Inside an electric cylinder, a straight guide must stop the piston turning under 3.8 N m of peak screw torque while it slides 260 mm in grease. Positions are from the rear face of the 353 mm barrel: the barrel has a seat 8.3 mm wide with its floor 27.5 mm from the axis, and seven M5 screws come in through that floor at 36 mm and every 46 mm beyond, their tips ending 22.5 mm from the axis. The 49.2 mm piston is 50 mm long and has a slot 8.2 mm wide with its floor 20 mm from the axis; its rear face travels from 29 to 289 mm, and a nut flange with a flat 20 mm from the axis travels just behind it. The space between the end stops runs from 19 to 339 mm. Yearly need: 500.

The torque presses on the guide with 3.8 N m / 22.5 mm = 169 N, a light load but a rubbing one. C45 bar, milled and ground on its flanks, gives a straight, hard-wearing face.

It is 8 mm wide, leaving 0.1 mm a side in the piston's slot. At 7 mm high its inner face lies 20.5 mm from the axis, 0.5 mm clear of both the slot's floor and the nut's flat.

The length is 310 mm, from 21.5 to 331.5 mm. The piston is fully on it at the rear stop and overhangs it by only 7.5 mm at the front. The end corners have 1 mm chamfers to lead the piston on.

The seven holes are tapped M5 right through, and the screw tips stop 2 mm short of the inner face. Blackening keeps rust off until the grease is in.

The model, in FreeCAD:

```python
"""Long key. Its back lies on x = 0, with the barrel's axis at x = 27.5; z = 0 is the barrel's rear face."""

import FreeCAD as App
import Part
from FreeCAD import Vector

LEAD_IN = 0.5
M5 = 5
KEY_WIDTH = 8
KEY_HEIGHT = 7
KEY_SETBACK = 21.5
FIRST_KEY_SCREW = 41  # back from the barrel's front end
barrel = 353
key_screws = 7
key_pitch = 46

key_screw_zs = [barrel - FIRST_KEY_SCREW - k * key_pitch for k in range(key_screws)]

part = Part.makeBox(KEY_HEIGHT, KEY_WIDTH, barrel - 2 * KEY_SETBACK, Vector(0, -KEY_WIDTH / 2, KEY_SETBACK))
part = part.makeChamfer(2 * LEAD_IN, [e for e in part.Edges if e.BoundBox.XLength > KEY_HEIGHT / 2])
holes = [Part.makeCylinder(M5 / 2, KEY_HEIGHT + 2, Vector(-1, 0, z), Vector(1, 0, 0)) for z in key_screw_zs]

result = part.cut(holes)
Part.show(result)
```
